A fibre cable's yarn and jacket must be locked onto a brass anchor; this part does the locking, once, by being squeezed in a tool.

Measured rearwards from the anchor's flange:
- a 4.2 diameter shoulder ends at 1.2;
- a 3.2 barrel runs to 6.9, with grooves 0.8 wide and 0.2 deep starting at 2.2, 3.8 and 5.4, and the yarn laid over it;
- a 2.2 spigot runs from 7.4 to 10.8, inside the cable's 3.0 jacket.

The yarn carries 125 N. The jacket must be gripped without crushing the spigot, whose bore holds loose glass fibres. A rubber boot is pushed over afterwards, so the outside stays under 5 and free of sharp steps. It sits indoors at up to 70 °C. Yearly need: 200,000.

The part has to flow into shallow grooves and stay there without springing back, which calls for soft copper. Plain tube, cut to 9.6 mm and tumbled, needs no other work before crimping. It runs from the anchor's shoulder to the end of the spigot.

The wall is 0.45 mm. Once crimped, it forms a bead in each of the three grooves and pinches the yarn there. Over the spigot it closes to a 2.8 mm bore, which leaves 0.3 mm all round for the jacket.

The crimped outside is 4.3 mm at most and slopes down to 3.7 mm over the jacket. A bore right on the barrel and the groove floors would leave no room for the yarn, so it stands 0.1 mm off them all round: 3.4 mm over the barrel and 3.0 mm in the grooves. That 0.1 mm is an assumption for the yarn's pressed thickness, which the brief doesn't give. It has to be measured on the chosen cable before the crimping tool is made, and the tool's opening set to suit; with up to 0.4 mm of yarn the outside still stays under 5 mm. The yarn adds 0.2 mm to the outside, and the boot's designer is asked to open the boot's bore over the barrel by as much. The uncrimped tube needs a bore that slips over the barrel with the yarn on it.

The boot comes from the rear, so the edge it meets first is the sleeve's end, 0.35 mm above the 3.0 mm jacket. Tumbling rounds that edge. The model still has it square, and shows only the crimped sleeve, so it lacks the uncrimped tube and its bore. The grip on the yarn depends on tool and yarn, and has to be proved by a pull test at 125 N.

CAD program (CadQuery, mm):

```python
"""Crimp sleeve. As crimped, in the anchor's frame: a bead in each yarn groove, and the end closed on jacket and spigot."""

import cadquery as cq

CABLE_D = 3
SHOULDER_L = 1.2
BARREL_D = 3.2
BARREL_L = 6.9
SPIGOT_FROM = 7.4
ANCHOR_L = 10.8
YARN_GROOVES, YARN_W, YARN_D = (2.2, 3.8, 5.4), 0.8, 2.8
YARN_T = 0.1  # room for the yarn as pressed on barrel and groove floors; to be measured on the cable
CRIMP_BORE, CRIMP_WALL = CABLE_D - 0.2, 0.45

land, root, deep = BARREL_D / 2 + YARN_T, YARN_D / 2 + YARN_T, (BARREL_D - YARN_D) / 2
beads = [p for z in YARN_GROOVES for p in ((land, z), (root, z + deep), (root, z + YARN_W - deep), (land, z + YARN_W))]
bore = [(land, SHOULDER_L), *beads, (land, BARREL_L), (CRIMP_BORE / 2, SPIGOT_FROM), (CRIMP_BORE / 2, ANCHOR_L)]

result = (
    cq.Workplane("XZ")
    .polyline([(r + CRIMP_WALL, z) for r, z in bore] + bore[::-1])
    .close()
    .revolve(360, (0, 0, 0), (0, 1, 0))
)
```
